- Joins the heads of a boat's two mast legs and carries a whip antenna above them.
- Datum: midpoint between the legs' two bolts, on the aft face of their eyes.
- Eyes: 6.5 mm thick, 30 mm wide with round ends, 8.2 mm bores, 30 mm to each side. The legs run down and outward, 30° from upright. Each eye's flat ends at a shoulder 24 mm down the leg from the bolt.
- Antenna mount: 32 mm flange on top, M16 stud through, nut 24 mm across flats below. The whip leans 4° aft.

- Load: 20 N in any direction, 435 mm above the mount's seat, from wind and rolling.
- Salt air. 12 a year.

An upright face for the eyes and a shelf for the antenna make one folded plate. I cut it from 4.76 mm 5052-H32, which bends at a 6 mm inside radius, and anodise it.

The plate is 96 mm wide, so it covers both eyes. It ends 14 mm below the bolts, which keeps it clear of the legs' shoulders, and its lower corners are cut by 8 mm. The bolt holes are 8.4 mm.

The shelf folds forward over the eyes, 56 mm up, and rises 4° toward its front edge; that sets the whip's lean. Its 16.4 mm hole is 33 mm ahead of the eyes' face and 22 mm off centre, and the mount's flange lies wholly on the flat.

The highest bending is at the bolt line: 20 N × 496 mm / 299 mm³ = 33 MPa, with the holes taken off.

CAD program (CadQuery, mm):

```python
"""Masthead."""

import math
import cadquery as cq

THICK = 4.76
SIDES = (-1, 1)


def sin(angle):
    return math.sin(math.radians(angle))


def cos(angle):
    return math.cos(math.radians(angle))


def folded(points, radius, thickness, width):
    """A folded sheet, upright at first, whose middle line runs through the three points; radius is inside."""
    start, bend, end = points
    run, rise = end[0] - bend[0], end[1] - bend[1]
    length = math.hypot(run, rise)
    half = thickness / 2
    nx, nz = half * rise / length, -half * run / length
    miter = half * (length - rise) / -run
    outer = (bend[0] + half, bend[1] + miter)
    inner = (bend[0] - half, bend[1] - miter)
    return (
        cq.Workplane("XZ")
        .polyline([
            (start[0] + half, start[1]),
            outer,
            (end[0] + nx, end[1] + nz),
            (end[0] - nx, end[1] - nz),
            inner,
            (start[0] - half, start[1]),
        ])
        .close()
        .extrude(width / 2, both=True)
        .edges(cq.selectors.NearestToPointSelector((inner[0], 0, inner[1])))
        .fillet(radius)
        .edges(cq.selectors.NearestToPointSelector((outer[0], 0, outer[1])))
        .fillet(radius + thickness)
    )


LEG_HEAD_Y = 30
HEAD_W, HEAD_RISE, HEAD_DROP, HEAD_REACH, WHIP_RAKE = 96, 56, 14, 62, 4
WHIP_SEAT = cq.Plane(
    origin=(THICK / 2, 0, HEAD_RISE),
    xDir=(cos(WHIP_RAKE), 0, -sin(WHIP_RAKE)),
    normal=(sin(WHIP_RAKE), 0, cos(WHIP_RAKE)),
)

head = folded(
    [
        (THICK / 2, -HEAD_DROP),
        (THICK / 2, HEAD_RISE),
        (THICK / 2 - HEAD_REACH * cos(WHIP_RAKE), HEAD_RISE + HEAD_REACH * sin(WHIP_RAKE)),
    ],
    6,
    THICK,
    HEAD_W,
)
head = head.faces("<Z").edges("|X").chamfer(8)

leg_holes = (
    cq.Workplane("YZ")
    .pushPoints([(side * LEG_HEAD_Y, 0) for side in SIDES])
    .circle(8.4 / 2)
    .extrude(THICK)
)
whip_hole = cq.Workplane(WHIP_SEAT).center(-36, 22).circle(16.4 / 2).extrude(THICK / 2, both=True)

result = head.cut(leg_holes).cut(whip_hole)
```
